A removable PP cover, 8 mm thick, carries the coded tag of a safety switch on its inner face. The tag is 42 high, 25 wide and 18 deep, and takes two M4 x 20 screws 22 apart that clamp 12 mm of it. To lie beside its switch, the tag's foot must stand 8 mm behind the cover's inner face. The cover's outside is wiped daily and must stay unbroken; its inside may be recessed by 2 mm. As the cover is put on, everything here passes through a window whose edge lies 17.5 mm to one side of the tag's middle. 40 a year.

The 8 mm cover is too thin to take the screws without marking its outside, so the threads go into a separate pad that also gives the tag its distance. PP is chosen because it welds to the cover, and at 40 a year the pad is simply milled from an offcut.

Its outline is the tag's 25 x 42, with corners of 3.5, which leaves 5 to the window's edge. It is 10 thick: 2 sit in a recess, which places the pad for welding, and 8 stand out.

Two M4 threads run right through it. The screws use 20 - 12 = 8 of them, twice their diameter, and end 2 short of the recess's floor. Nothing presses on the cover's visible face.

CAD program (CadQuery, mm):

```python
"""Actuator pad, for the switch's coded tag. y = 0 lies on the recess's floor, so the cover's inner face is at y = 2 and the tag's foot at y = 10; z is up."""

import cadquery as cq


def row(count, pitch, middle=0):
    return [middle + (k - (count - 1) / 2) * pitch for k in range(count)]


WALL = 10
INTERLOCK_L, INTERLOCK_W, INTERLOCK_HOLES = 42, 25, row(2, 22)
PAD_R = 3.5

pad = (
    cq.Workplane("XZ")
    .rect(INTERLOCK_W, INTERLOCK_L)
    .extrude(-WALL)
    .edges("|Y")
    .fillet(PAD_R)
    .faces(">Y")
    .workplane(origin=(0, WALL, 0))
    .pushPoints([(0, z) for z in INTERLOCK_HOLES])
    .hole(4)
)

result = pad
```
